The operator tips our grinding head with a crosswise handlebar, and this is the arm that carries it. The arm stands against the rear face of an upright 12 mm steel plate. Call the arm's lower end zero height; the plate reaches 70 mm above that. The bar is a 25 mm steel tube, and its centre belongs 546 mm up and 433 mm forward of the plate's rear face.

Motor, splash wall and hood fill the space in front of the plate up to 230 mm high, so pass over them. Allow for a level 300 N pull on the bar, forward or back. Hands are wet and the air is full of spray. Both joints are permanent. Twelve a year.

One bent pipe does it: 33.7 x 2.6 mm S235, with a single bend and no joints along its length. It rises straight for 280 mm, which clears the 230 mm of machinery, then turns forward through 78 degrees at 210 mm radius and runs another 290 mm to the bar. The wide radius keeps the thin wall from wrinkling.

The pull bends it most at the top edge of the plate, 476 mm below the bar: 300 x 476 = 143 N m. The pipe's section modulus is about 1,840 mm³, so the stress is 78 MPa.

The lower 70 mm lies along the plate for two long welds. The upper end is coped to a 25 mm half-round, so the handlebar seats itself square and gets a weld all round. It is painted afterwards.

The part in build123d (millimetres):

```python
"""Lever. X points forward and Y up, from the middle of the pipe's lower end, 16.85 behind the plate's rear face."""

import math
from build123d import *

LEVER_D = 33.7
LEVER_WALL = 2.6
LEVER_RISE = 280
LEVER_R = 210
LEVER_BEND = 78
LEVER_REACH = 290
BAR_D = 25
LOW = (Align.CENTER, Align.CENTER, Align.MIN)
X = (1, 0, 0)
Y = (0, 1, 0)
Z = (0, 0, 1)
NZ = (0, 0, -1)


def place(origin, z=Z, x=None):
    """A piece's origin, and where its own z and x point."""
    return Location(Plane(origin, x_dir=x or (Y if abs(z[0]) == 1 else X), z_dir=z))


def drilled(part, holes):
    """Holes as (mouth, direction, diameter, depth)."""
    with BuildPart() as piece:
        add(part)
        for mouth, way, d, depth in holes:
            with Locations(place(mouth, way, Plane(mouth, z_dir=way).x_dir)):
                Cylinder(d / 2, depth, align=LOW, mode=Mode.SUBTRACT)
    return piece.part


def lever_point(reach):
    """A point on the lever's upper straight, as (forward, up) from its foot."""
    a = math.radians(LEVER_BEND)
    return LEVER_R * (1 - math.cos(a)) + reach * math.sin(a), LEVER_RISE + LEVER_R * math.sin(a) + reach * math.cos(a)


BAR_AT = lever_point(LEVER_REACH)
LEVER_COPE = [((*BAR_AT, LEVER_D / 2), NZ, BAR_D, LEVER_D)]

with BuildPart() as lever:
    with BuildLine() as path:
        Line((0, 0), (0, LEVER_RISE))
        RadiusArc((0, LEVER_RISE), lever_point(0), LEVER_R)
        Line(lever_point(0), lever_point(LEVER_REACH))
    with BuildSketch(Plane.XZ):
        Circle(LEVER_D / 2)
        Circle(LEVER_D / 2 - LEVER_WALL, mode=Mode.SUBTRACT)
    sweep(path=path.line)

result = drilled(lever.part, LEVER_COPE)
```
